The head of a tiny jumping robot is a stiff sandwich: a film in the middle and one of these skins on each face. Skin and film are separated by 0.025 mm.

Measured from the middle of the front hinge axis, x rearward:

- The head ends at x = 6.7. Side fold axes lie at y = ±2.0. Keep 0.1 mm back from every axis.
- The front link has teeth 0.2 wide at y = ±0.75 and ±1.35, and outer ones from ±1.85. They must swing through, up to 140° above the head's plane, and stop there. The sandwich's outer faces lie 0.2375 from mid-film.
- Cheeks on both sides have teeth 0.2 wide at x = 1.1, 1.7, 2.3 and 2.9, and fold down 90°.
- A 0.12 mm thread crosses the hinge in the middle and rises out of the top before x = 3.5.
- A spring strip joins underneath from x = 4.2 and brings 1.8 N mm of bending there.
- Finest cut 0.15 mm; 40 a year.

The head has to stay stiff while its edges mesh with three moving panels. Phenolic laminate 0.2 mm thick does this, and the laser cuts it. Two skins about 0.275 mm apart carry the 1.8 N mm as a couple of 6.5 N, roughly 10 MPa in each.

Each 0.2 mm tooth gets a notch 0.4 mm wide, which leaves 0.1 mm on each side. The front notches reach 0.65 mm from the axis, and that depth is the open stop: faces 0.2375 mm from mid-film meet there at 2 × atan(0.65 / 0.2375) = 140°. The side notches only have to clear a square fold, so 0.45 mm is enough.

Inside corners have a radius of 0.08 mm, just over half the width of the cut. The thread's slot is 0.35 mm wide. It runs on beyond the thread but stops 0.5 mm short of the rear edge, so the skin stays in one piece. The same flat shape serves above and below.

The model, in CadQuery:

```python
"""Head skin."""

import cadquery as cq

SKIN = 0.2
TOOTH_PITCH = 0.6  # coarse enough for the laser's kerf
NOTCH_W = 0.4  # 0.2 wider than the tooth that swings through it
HINGE_NOTCH, CHEEK_NOTCH = 0.65, 0.45  # deep, from the fold's axis; the hinge's notch roots are the open stop
TOOTH_GAP = 0.1  # from the fold's axis to the tips of the teeth: the film bends between them and the kerf passes
NOOK = 0.08  # inside corners clear the kerf
HINGE_TEETH = [0.75 + k * TOOTH_PITCH for k in range(3)]  # the link's, from the middle
CHEEK_TEETH = [1.1 + k * TOOTH_PITCH for k in range(4)]  # a cheek's, from the hinge
HEAD_L = 6.7
HEAD_HALF = 2.0  # to the cheeks' fold lines
SLOT_L, SLOT_W = 6.2, 0.35  # the strand's way through the hinge

HEAD_SIDE = HEAD_HALF - TOOTH_GAP

hinge_notches = (
    cq.Workplane("XY")
    .pushPoints([(0, side * y) for y in HINGE_TEETH for side in (1, -1)])
    .rect(2 * HINGE_NOTCH, NOTCH_W)
    .extrude(SKIN)
    .edges("|Z")
    .fillet(NOOK)
)

cheek_notches = (
    cq.Workplane("XY")
    .pushPoints([(x, side * HEAD_HALF) for x in CHEEK_TEETH for side in (1, -1)])
    .rect(NOTCH_W, 2 * CHEEK_NOTCH)
    .extrude(SKIN)
    .edges("|Z")
    .fillet(NOOK)
)

slot = cq.Workplane("XY").slot2D(2 * SLOT_L, SLOT_W).extrude(SKIN)

result = (
    cq.Workplane("XY")
    .moveTo((TOOTH_GAP + HEAD_L) / 2, 0)
    .rect(HEAD_L - TOOTH_GAP, 2 * HEAD_SIDE)
    .extrude(SKIN)
    .cut(hinge_notches)
    .cut(cheek_notches)
    .cut(slot)
)
```
